One axle carries a road roller on each side of a tracked crawler, and is welded into its frame. Measure from the crawler's centre plane; both sides are the same.

The frame is two 8 mm stainless plates with inner faces at 15 mm and 20.3 mm holes. The axle must also hold these plates apart and square while they are welded. Outboard, a glued seal sleeve with a 15.04 mm bore sits from 49.5 to 61 mm. Two bearings, 15 × 35 × 11, sit at 61 to 72 and 123 to 134 mm, kept on by a 15 mm shaft circlip. A cap closes the roller, with its inside at 140 mm.

Worst load: the machine's whole 80 kg on one roller, centred at 97.5 mm. Wet, gritty sludge. Sixty a year.

The axle is welded to stainless plates, so it is turned from 304 and left soft; the seal runs on the separate sleeve.

The middle is 26 mm in diameter and 30 mm long. Its shoulders set the plates' spacing and hold the axle square to them. Each side then passes through the plate at 20 mm and steps down to 15 mm at 49.5 mm, where the sleeve stops.

That step is the weakest place: 785 N × 48 mm on a 15 mm section gives 114 MPa, against about 205 for 304. At the plate's outer face the 20 mm section sees 74 MPa.

Between the bearings the axle is relieved to 14.5 mm, so only short lengths need a bearing fit. The circlip groove starts at 134.2 mm, which leaves 0.2 mm of float, and the end stands at 137 mm, 3 mm short of the cap.

The model, in CadQuery:

```python
"""Roller axle. Its middle is a spacer between the spine plates, which sets it square and in line with the tracks."""

import cadquery as cq

WIDTH, TRACK_W = 325, 130
TRACK_OUT = (WIDTH - TRACK_W) / 2
SPINE_OUT = 15
B6202 = (15, 21.4, 35, 11)
ROLLER_HALF = 45
ROLLER_SEAT = 25.5
PIN_D, PIN_END, PIN_RELIEF_D, PIN_SPACER_D, PIN_FLOAT = 20, 137, 14.5, 26, 0.2
SHIELD_T = 2.5
SHIELD_GAP = 0.5
PIN_SHOULDER, PIN_BEARING = TRACK_OUT - ROLLER_HALF - SHIELD_GAP - SHIELD_T, TRACK_OUT - ROLLER_SEAT - B6202[3]
PIN_CLIP = TRACK_OUT + ROLLER_SEAT + B6202[3] + PIN_FLOAT
PIN_RELIEF = (PIN_BEARING + B6202[3] + 1, PIN_CLIP - B6202[3] - 1)
SHAFT_CLIP_GROOVE, SHAFT_CLIP_SLOT = 14.3, 1.1  # DIN 471
LEAD_IN = 0.5

seat, relief, groove = B6202[0] / 2, PIN_RELIEF_D / 2, SHAFT_CLIP_GROOVE / 2
first, second = PIN_RELIEF
axle = (
    cq.Workplane("XZ")
    .polyline([
        (0, 0), (PIN_SPACER_D / 2, 0), (PIN_SPACER_D / 2, SPINE_OUT), (PIN_D / 2, SPINE_OUT),
        (PIN_D / 2, PIN_SHOULDER - LEAD_IN), (PIN_D / 2 - LEAD_IN, PIN_SHOULDER), (seat, PIN_SHOULDER), (seat, first),
        (relief, first + 1), (relief, second - 1), (seat, second), (seat, PIN_CLIP),
        (groove, PIN_CLIP), (groove, PIN_CLIP + SHAFT_CLIP_SLOT), (seat, PIN_CLIP + SHAFT_CLIP_SLOT),
        (seat, PIN_END - LEAD_IN), (seat - LEAD_IN, PIN_END), (0, PIN_END),
    ])
    .close()
    .revolve(360, (0, 0), (0, 1))
    .mirror("XY", union=True)
)

result = axle
```
